- Gives the pivot screw of a computer's hinged lid its thread. One at each end of the case, so 300 a year.
- Datum: pivot axis; y toward the case's middle, z up (mm).
- Case flange, 1 mm steel, in front of the part: 3.4 mm hole on the axis; flat inside from y −4 to 8; top edge at z 3.5, with a round 11 mm ear centred on (2.5, 2.5).
- Screw: M3. Its shoulder bears on the flange's outer face, and 4 mm of thread lies beyond.
- Load: the open lid leans on a stop 6.5 mm below the axis. Its 8 N act 39 mm out, and somebody may push with 10 N at 162 mm. Each screw takes (8 x 39 + 10 x 162) / 6.5 / 2 = 149 N sideways, toward −y.
- At the rear, another bracket's ear reaches up to z −30.5.
- Indoors, up to 50 °C.

A 1 mm flange would hold two turns of an M3 thread. This plate of 3 mm S235 steel holds six, and the screw's 4 mm of thread just passes through flange and plate.

It is laser cut, tapped, spot welded behind the flange and powder coated with the case, with the thread masked.

The plate is 11 mm wide, from y −3.5 to 7.5, so it lies on the flat and clears the flange's bend by 0.5 mm. That leaves 2 mm of steel between hole and outer edge, the side that the screw pushes toward. Even with no help from the flange, the shear there is 149 / (2 x 2 x 3) = 12 N/mm², which is low for this steel.

Below the axis it runs on for 26.5 mm, which gives the spot welds their land away from the thread and stops 4 mm above the ear at the rear. The corners have a 1.5 mm radius.

The model, in CadQuery:

```python
"""Pivot plate. Backs the body's flange and takes the lid's pivot screw.

The origin is on the pivot axis, at half the thickness. The plate lies flat: the brief's y runs along x, and its z along y.
PLATE_Y and PLATE_Z count from the case's middle and its floor's underside.
"""

import cadquery as cq

WIDTH = 168
SIDE_Y = WIDTH / 2
PANEL_H = 132.5
PIVOT_R = 6
PIVOT_Y, PIVOT_Z = PIVOT_R - SIDE_Y, PANEL_H + PIVOT_R
PLATE_Y, PLATE_Z = (-81.5, -70.5), (112, 143.5)  # the tapped plate behind each pivot
HINGE_T = 3

plate = (
    cq.Workplane("XY")
    .box(PLATE_Y[1] - PLATE_Y[0], PLATE_Z[1] - PLATE_Z[0], HINGE_T)
    .edges("|Z")
    .fillet(1.5)
    .translate((sum(PLATE_Y) / 2 - PIVOT_Y, sum(PLATE_Z) / 2 - PIVOT_Z, 0))
    .faces(">Z")
    .workplane(origin=(0, 0, 0))
    .hole(3)  # M3
)

result = plate
```
